A gate latch on a work platform is a loop of 10 mm rod that swings on a post. A tab at the end of each leg carries the loop and holds the gate shut.

- Datum: the pivot, an M8 bolt with a head 13 mm across flats, through the centre of a 25 mm post.
- The tab turns against a 2 mm washer, 24 mm in diameter, on the post's face.
- The gate's stile, 25 mm square with 3 mm corner radii, starts 17.5 mm to the side of the pivot, flush with the post.
- Latched, the rod leans 30° from upright toward the gate, its centre-line aimed at the pivot and its end 16 mm from it. The tab must then cover the stile.
- Thrown back 61°, the tab must leave the stile free to swing past.
- A pull on the gate puts 890 N on one tab, away from the post.
- Two per platform, 2,000 a year.

The tab has to cover the stile in one position and clear it in the other, which gives a fan. It is laser cut from 4 mm S355.

One edge of the fan follows the rod and the other lies 30° closer to the gate. Latched, the tab reaches 46 mm sideways, past the stile's far face at 42.5. Thrown back, its lower edge stands almost upright, 14 mm from the pivot, and clears the stile by 3.5 mm.

The pull acts close to the bolt. From the edge of the head to the flat of the stile is 14 mm, and the tab is about 27 mm wide there: 890 × 14 / 72 = 173 MPa.

The rod lies in an open slot 10.2 mm wide, which sets its angle and gives about 34 mm of weld on each side. The pivot hole is 8.5 mm, a close fit on the M8 bolt to limit play at the loop.

The model, in OpenSCAD:

```openscad
// Latch tab. A fan from the rod (x) toward the gate: its edge stands upright, clear of the stile, when the latch is thrown back.

$fn = 96;

PLATE = 4;
ROD_D = 10;
ROD_START = 16;
TAB_W = 28;
TAB_L = 65;
PIVOT_HOLE = 8.5;
ROD_SLOT = ROD_D + 0.2;
LEAN = 30;

reach = TAB_L - TAB_W;
eps = 0.01;

module rod_slot() {
    translate([ROD_START, -ROD_SLOT / 2, -eps])
        cube([TAB_L, ROD_SLOT, PLATE + 2 * eps]);
}

difference() {
    linear_extrude(PLATE)
        hull()
            for (p = [[0, 0], [reach * cos(LEAN), -reach * sin(LEAN)], [reach, 0]])
                translate(p) circle(d = TAB_W);

    translate([0, 0, -eps])
        cylinder(d = PIVOT_HOLE, h = PLATE + 2 * eps);

    rod_slot();
}
```
